Collects the neutral wires on one side of a 200 A load center.

- Datum: the lower end stop; the upper one is 429 mm above it.
- The bar slides in lengthwise on a plastic shelf, under lips on both sides. They leave a channel 15.4 wide and 2.4 high, and their tops reach 4.3 above the shelf.
- At least 36 wires, 14 to 4 AWG (up to 5.9 mm across), enter from the side and are clamped from the front.
- A tie to the opposite bar is screwed on with M5 at 376.7 mm.
- A cable lug is screwed on with M6 at 414.8 mm. Two ribs under it, 9.4 apart and 3.8 deep, straddle the bar.
- Current: up to 200 A near the lug.
- Damp air, no rain.
- Needed: 12,000 a year.

The lips ask for a thin wide foot and the lug's ribs for a narrow upright, so the section is a T: a foot 15 x 2.2 and an upright 9 wide, 15 high overall. That section is constant, which makes it an extrusion, sawn to 428.6 mm, drilled, tapped and tinned. Alloy 6101 conducts better than the usual structural grades.

There are 41 ports of 6.5 mm at 9.525 pitch, which leaves 3 mm of metal between them. Each port starts 4.45 mm above the shelf, just clear of the lips, and has a fine M6 x 0.75 clamping thread from the front.

The foot also carries current past the ports. At a port 65 mm2 remains of 148, so 200 A gives 3.1 A/mm2. That is more than twice the 1.16 usual for aluminium (750 A per square inch), and I accept it only subject to a temperature test. Two further M5 holes flank the lug's screw.

CAD program (build123d, mm):

```python
"""Neutral bar. y runs up the bar from the first port, which lies 5.2 above the lower end stop; z runs out from the shelf."""

import math
from build123d import *

RIGHT = (1, 0, 0)
BASED = (Align.CENTER, Align.CENTER, Align.MIN)
CUT = Mode.SUBTRACT
SPACE = 25.4
MODULE = 3 * SPACE
PORT_PITCH, PORT_D, PORT_DEPTH = MODULE / 8, 6.5, 7.3  # 14 to 4 AWG
BAR_END, NEUTRAL_TAIL = 5, 14
NEUTRAL_W = 9
NEUTRAL_T = 15
NEUTRAL_FOOT_W, NEUTRAL_FOOT_T = 15, 2.2  # the foot carries the current past the ports
TIE_PORT, LUG_PORT, LUG_SCREW = 39, 43, 6
NEUTRAL_PORTS = [k for k in range(LUG_PORT - 1) if k != TIE_PORT]
NEUTRAL_TAPS = {5: (TIE_PORT, LUG_PORT - 1, LUG_PORT + 1), LUG_SCREW: (LUG_PORT,)}
WIRE_SCREW_D = 6


def tan(angle):
    return math.tan(math.radians(angle))


def facing(origin, way, x_dir=None):
    return Plane(origin=origin, z_dir=way, x_dir=x_dir or ((0, 1, 0) if way[0] else (1, 0, 0)))


def outline(points):
    """A flat face through (x, y) or (x, y, corner radius)."""
    points = [tuple(p) for p in points]
    if sum(a[0] * b[1] - a[1] * b[0] for a, b in zip(points, points[1:] + points[:1])) < 0:
        points.reverse()
    with BuildSketch() as face:
        Polygon(*[p[:2] for p in points], align=None)
        for x, y, radius in (p for p in points if len(p) > 2 and p[2]):
            fillet(face.vertices().sort_by_distance((x, y, 0))[0], radius)
    return face.sketch


def both_sides(half):
    """The corners of an outline that is symmetric about x = 0, from those of its right half."""
    return [*half, *((-p[0], *p[1:]) for p in reversed(half))]


def along_y(face, y0, y1, mode=Mode.ADD):
    """Extrudes a face drawn in (x, z)."""
    extrude(Plane.XZ.offset(-y0) * face, amount=y1 - y0, dir=(0, 1, 0), mode=mode)


def rounds(places, way, d, length, mode=Mode.ADD, end_d=None):
    """Cylinders, or cones to end_d, from each place along a way."""
    with Locations(*[facing(p, way).location for p in places]):
        if end_d is None:
            Cylinder(d / 2, length, align=BASED, mode=mode)
        else:
            Cone(d / 2, end_d / 2, length, align=BASED, mode=mode)


def pegs(places, d, z0, z1, mode=Mode.ADD, draft=0):
    end_d = d - 2 * abs(z1 - z0) * tan(draft) if draft else None
    rounds([(x, y, z0) for x, y in places], (0, 0, 1 if z1 > z0 else -1), d, abs(z1 - z0), mode, end_d)


def holes(places, d, z0, z1, draft=0):
    pegs(places, d, z0, z1, CUT, draft)


def along_bar(places):
    return [(0, k * PORT_PITCH) for k in places]


def wire_ports(ports, width, top):
    """Cross holes for the wires, each with a tapped hole from the front."""
    rounds([(-width / 2, k * PORT_PITCH, top - PORT_DEPTH) for k in ports], RIGHT, PORT_D, width, CUT)
    holes(along_bar(ports), WIRE_SCREW_D, top, top - PORT_DEPTH)


def neutral_section():
    return outline(both_sides([(NEUTRAL_FOOT_W / 2, 0, 0.4), (NEUTRAL_FOOT_W / 2, NEUTRAL_FOOT_T, 0.2), (NEUTRAL_W / 2, NEUTRAL_FOOT_T, 0.4), (NEUTRAL_W / 2, NEUTRAL_T, 0.5)]))


with BuildPart() as bar:
    along_y(neutral_section(), -BAR_END, LUG_PORT * PORT_PITCH + NEUTRAL_TAIL)
    wire_ports(NEUTRAL_PORTS, NEUTRAL_W, NEUTRAL_T)
    for thread, places in NEUTRAL_TAPS.items():
        holes(along_bar(places), thread, 0, NEUTRAL_T)

result = bar.part
```
